In each main leg of a small unmanned aircraft, a coil spring pushes a sliding fork down a 12 mm tube. I need the ring between the spring and the block that holds the tube. It also ends the fork's upward travel and keeps the tube from sliding up into the block.

All distances run down the tube from the block's flat face, which is 22 × 24 mm. The spring, 21 mm outside and 16 mm inside, must start at 7 mm and stay centred. The fork's sleeve, 15 mm outside with a 12.3 mm bore, must stop at 10 mm. A 3 × 20 mm pin is pressed across the tube at 3.5 mm.

The spring reaches 230 N at full stroke, and that force must not pass through the pin. Outdoor use, dry; twenty a year.

Everything here is compression between flat faces, so a plain stepped ring in sintered PA12 is enough, and twenty a year come out of the powder with other work.

The flange is 22 mm across and 7 mm thick: it covers the 21 mm spring and stays within the block's face. A 15 mm pilot stands 3 mm beyond it. That centres the spring with 0.5 mm of play a side, and its end is the fork's stop at 10 mm. The fork's chamfered sleeve meets it on about 46 mm², so 230 N there would be 5 MPa.

The bore is 12.2 mm, a sliding fit on the tube. The cross hole is 3.35 mm for a 3 mm pin, so the flange reaches the block before the pin takes any spring load. The pin only ties ring and tube together. It lies in the middle of the flange, with 1.8 mm of nylon on each side, and its ends stay 1 mm below the rim.

The model, in FreeCAD:

```python
"""Spring seat. Bears on the trunnion, the block that holds the tube, centres the spring and ends the fork's stroke.

X runs down the tube, and the block's flat face is at x = 18.
"""

import FreeCAD as App
import Part
from FreeCAD import Vector

TRUNNION_X = (-12, 18)
STRUT_D = 12
SPIGOT_END = TRUNNION_X[1]
DOWEL_D = 3
SEAT_PIN_X = 21.5
DOWEL_SLIP = DOWEL_D + 0.35
SEAT_D = 22
SEAT_END = 25
SEAT_PILOT = 3
GUIDE_D = 15
X = Vector(1, 0, 0)
Y = Vector(0, 1, 0)


def boss(at, way, d, length):
    """A cylinder that starts at a point."""
    return Part.makeCylinder(d / 2, length, Vector(*at), way)


def bore(part, at, way, d, length):
    return part.cut(boss(at, way, d, length))


def seat(part, at, way, d, length, lead=0.4):
    """A bore with a lead-in at its mouth."""
    part = bore(part, at, way, d, length)
    return part.cut(Part.makeCone(d / 2 + lead, d / 2, lead, Vector(*at), way))


ring = boss((SPIGOT_END, 0, 0), X, SEAT_D, SEAT_END - SPIGOT_END)
ring = ring.fuse(boss((SEAT_END, 0, 0), X, GUIDE_D, SEAT_PILOT)).removeSplitter()
ring = seat(ring, (SPIGOT_END, 0, 0), X, STRUT_D + 0.2, SEAT_END + SEAT_PILOT)
ring = bore(ring, (SEAT_PIN_X, -SEAT_D, 0), Y, DOWEL_SLIP, 2 * SEAT_D)

result = ring
Part.show(result)
```
